A rover reads the direction of its camera with a three-turn potentiometer, which this pinion turns from the camera's platform gear. That gear has 40 unshifted teeth of module 1, 20 degrees, is 4.6 mm wide, and its axis is 30 mm from the potentiometer's; from the potentiometer's face, the gear lies between 13 and 17.6 mm, and the 6 mm shaft is round up to 14 mm and then has a flat, 4.5 mm across, up to 18 mm. The camera must turn at least 180 degrees each way within the three turns, the pan motor can stall at 0.044 N m, and three pinions are needed a year.

Centres of 30 mm with a 40-tooth gear of module 1 leave 20 teeth. The ratio is 2:1, so three turns cover 540 degrees of pan, or 270 each way. Twenty teeth need no profile shift, and the unshifted mate would not allow one at these centres.

If the camera runs on to the potentiometer's end stop, the teeth carry 0.044 / 0.020 = 2.2 N. Strength does not matter here, but clean teeth do, so I print the pinion in tough resin.

It is 4.6 mm wide, like its mate. The D-shaped bore has 0.1 mm for adhesive. Its first millimetre is round, so the pinion slides over the round part of the shaft and stops where the flat begins. That step sets its height level with the gear.

The part in CadQuery (millimetres):

```python
"""Pot pinion. Z points away from the potentiometer; the origin is at the middle of the pinion's width, 15.3 mm from the potentiometer's face."""

from math import acos, cos, pi, radians, sin, sqrt, tan
import cadquery as cq

LEAD_IN = 0.3
GLUE_GAP = 0.1
PRESSURE_ANGLE = 20
BACKLASH = 0.16
KIT_MODULE, KIT_ADDENDUM, KIT_FACE = 1, 0.9, 4.6
POT_TEETH = 20
POT_SHAFT_D = 6
POT_FLAT = 1.5


def half_tooth(teeth, module, shift, rise):
    """Half the angle that an involute tooth fills at rise above its pitch circle."""
    pressure, pitch_r = radians(PRESSURE_ANGLE), teeth * module / 2
    there = acos(min(1, pitch_r * cos(pressure) / (pitch_r + rise)))
    thick = pi / 2 + 2 * shift * tan(pressure) - BACKLASH / 2 / module
    return thick / teeth + tan(pressure) - pressure - tan(there) + there


def polar(r, a):
    return r * cos(a), r * sin(a)


def toothed(teeth, flank):
    """A gear's outline from four (radius, half angle) points of its flank, root first."""
    root_r, root_a = flank[0]
    sketch = cq.Workplane("XY").moveTo(*polar(root_r, -root_a))
    for i in range(teeth):
        middle = 2 * pi * i / teeth
        lower = [polar(r, middle - a) for r, a in flank]
        upper = [polar(r, middle + a) for r, a in flank]
        sketch = (
            sketch.lineTo(*lower[1])
            .threePointArc(lower[2], lower[3])
            .lineTo(*upper[3])
            .threePointArc(upper[2], upper[1])
            .lineTo(*upper[0])
            .threePointArc(
                polar(root_r, middle + pi / teeth),
                polar(root_r, middle + 2 * pi / teeth - root_a),
            )
        )
    return sketch.close()


def flank_rises(teeth, module, shift, addendum):
    root, tip = (shift - 1.25) * module, (shift + addendum) * module
    base = max(root + 0.2 * module, teeth * module / 2 * (cos(radians(PRESSURE_ANGLE)) - 1))
    return root, base, (base + tip) / 2, tip


def spur(teeth, module, shift=0, addendum=1):
    rises = flank_rises(teeth, module, shift, addendum)
    return toothed(teeth, [(teeth * module / 2 + r, half_tooth(teeth, module, shift, r)) for r in rises])


def pot_shaft_section(workplane, more=0):
    r = (POT_SHAFT_D + more) / 2
    flat = POT_SHAFT_D / 2 - POT_FLAT + more / 2
    half = sqrt(r**2 - flat**2)
    return workplane.moveTo(flat, -half).lineTo(flat, half).threePointArc((-r, 0), (flat, -half)).close()


pinion = spur(POT_TEETH, KIT_MODULE, 0, KIT_ADDENDUM).extrude(KIT_FACE / 2, both=True)
shaft_hole = pot_shaft_section(cq.Workplane("XY"), GLUE_GAP).extrude(KIT_FACE, both=True)

# Round bore with a lead-in at its mouth
r, mouth, end = (POT_SHAFT_D + GLUE_GAP) / 2, -KIT_FACE / 2, 1 - KIT_FACE / 2
bore = (
    cq.Workplane("XZ")
    .polyline([(0, mouth), (r + LEAD_IN, mouth), (r, mouth + LEAD_IN), (r, end), (0, end)])
    .close()
    .revolve(360, (0, 0), (0, 1))
)

result = pinion.cut(shaft_hole).cut(bore)
```
